The test space is guarded at the front and sides but open above. Close the top, so that nobody reaches in over the guard, while operators and cameras still see the specimen and lamps light it.

Four supports stand at one height, each with an M6 thread. Take the middle of the rear pair as datum: the rear supports are 258 mm to either side, and the front pair is 365 mm ahead of them, at the same spacing.

The tower's roof begins 43 mm behind the rear pair, its top 1 mm below the supports. A hand wheel in it starts 96 mm behind. At the front and sides you may overhang the supports by 30 mm.

Someone may lean a hand on it, say 50 N. The moving arm stays over 80 mm below. The room varies by 20 degrees. 15 a year.

A flat clear sheet does all of this. Acrylic cuts on the laser with clean edges, so it needs no frame and no tooling.

It measures 560 × 430 mm. The front and sides stand 22 mm beyond the supports, and the rear edge comes right up to the roof, leaving no slot for fingers. The front corners have a 20 mm radius, since people pass them.

For the thickness I treat it as a beam over the 516 mm between supports. At 6 mm, 50 N in the middle gives 2.5 MPa and about 6 mm of sag, harmless with 80 mm free below. At 3 mm the sag would be eight times as much.

Acrylic grows about 0.7 mm over that span in 20 degrees. The holes are therefore 7.5 mm for M6 screws, so that the sheet can move and does not crack at its fixings.

The part in OpenSCAD (millimetres):

```openscad
// Canopy. The origin lies 152 mm ahead of the middle of the rear supports, at the height of their tops; +y points to the rear.

$fn = 96;

TABLE_W = 560;
TABLE_R = 20;
TABLE_FRONT = -235;
FACE_Y = 201;
ROOF_LIP = 6;
CANOPY_T = 6;
MIRROR_X = 258;
MIRROR_Y = -213;
CURTAIN_Y = 152;
SIDES = [1, -1];

BACK_R = 5;
HOLE_D = 7.5;
eps = 0.01;

CANOPY_HOLES = [for (y = [MIRROR_Y, CURTAIN_Y], s = SIDES) [s * MIRROR_X, y]];

module outline() {
    w = TABLE_W / 2;
    back = FACE_Y - ROOF_LIP;
    hull()
        for (s = SIDES) {
            translate([s * (w - TABLE_R), TABLE_FRONT + TABLE_R]) circle(r = TABLE_R);
            translate([s * (w - BACK_R), back - BACK_R]) circle(r = BACK_R);
        }
}

module canopy() {
    difference() {
        linear_extrude(height = CANOPY_T) outline();
        for (p = CANOPY_HOLES)
            translate([p[0], p[1], -eps])
                cylinder(d = HOLE_D, h = CANOPY_T + 2 * eps);
    }
}

canopy();
```
